Between the pod's flat rear face and the motor of a pusher aircraft we need a mount. All positions are from the motor's axis.

The motor is 42 mm across and turns right up to that diameter. Its base has four M3 threads, 6.5 deep, on a 25 mm circle, two on the vertical and two on the horizontal. An 8 mm shaft end sits in the middle. The pod offers four M3 nuts in a 38 x 38 mm square. It also has two air outlets, 20 wide and 9 high, centred 23 mm above and below the axis; they cool the motor controller and must stay open.

The propeller pushes forward with about 40 N and the motor turns with up to 1.05 N·m. Motor and propeller weigh 0.29 kg and hang off the mount. Mechanics must be able to take the motor off from behind, with its mount. We build 100 aircraft a year.

Torque is small: 1.05 N·m on four bolts 26.9 mm from the axis is about 10 N each. What shapes this part is access and air. I mill it from 6061-T6, which carries heat away from the motor and stays flat; 100 a year doesn't pay for a die.

- It is a cross: a 35 mm hub with four 10 mm arms on the diagonals. The hub ends 17.5 mm from the axis and the outlets begin at 18.5, so both stay open.
- The bolts at the arms' ends lie outside the 42 mm motor, with about 3 mm between a cap head and the rotor, so they are reached from behind.
- The motor's screws go in from the pod's side. Their heads sink into 6.2 mm counterbores, 3.2 deep, so the face lies flat on the pod.
- With 6 mm of thickness, 2.8 mm stays under those heads.
- A 12 mm bore clears the shaft, and 4 mm fillets join arms and hub.

The model, in build123d:

```python
"""Motor mount."""

import math
from build123d import *

SIDES = (1, -1)  # either side of the axis, in x and in y
MOTOR_PCD = 25
MOUNT = 6
MOUNT_HUB = 35
MOUNT_ARM = 10
MOUNT_BOLTS = 38
MOUNT_BORE = 12
MOUNT_SINK = (6.2, 3.2)


def grid(width, length, x=0, y=0):
    """The four corners of a hole pattern."""
    return [(x + a * width / 2, y + b * length / 2) for a in SIDES for b in SIDES]


with BuildPart() as mount:
    with BuildSketch() as outline:
        Circle(MOUNT_HUB / 2)
        for turn in (45, -45):
            SlotCenterToCenter(MOUNT_BOLTS * math.sqrt(2), MOUNT_ARM, rotation=turn)
        fillet([v for v in outline.vertices() if abs(math.hypot(v.X, v.Y) - MOUNT_HUB / 2) < 0.01 and min(abs(v.X), abs(v.Y)) > 1], 4)
    extrude(amount=MOUNT)
    with Locations((0, 0, MOUNT)):
        Hole(MOUNT_BORE / 2)
        with Locations(*grid(MOUNT_BOLTS, MOUNT_BOLTS)):
            Hole(1.7)
        with PolarLocations(MOTOR_PCD / 2, 4):
            CounterBoreHole(1.7, MOUNT_SINK[0] / 2, MOUNT_SINK[1])

result = mount.part
```
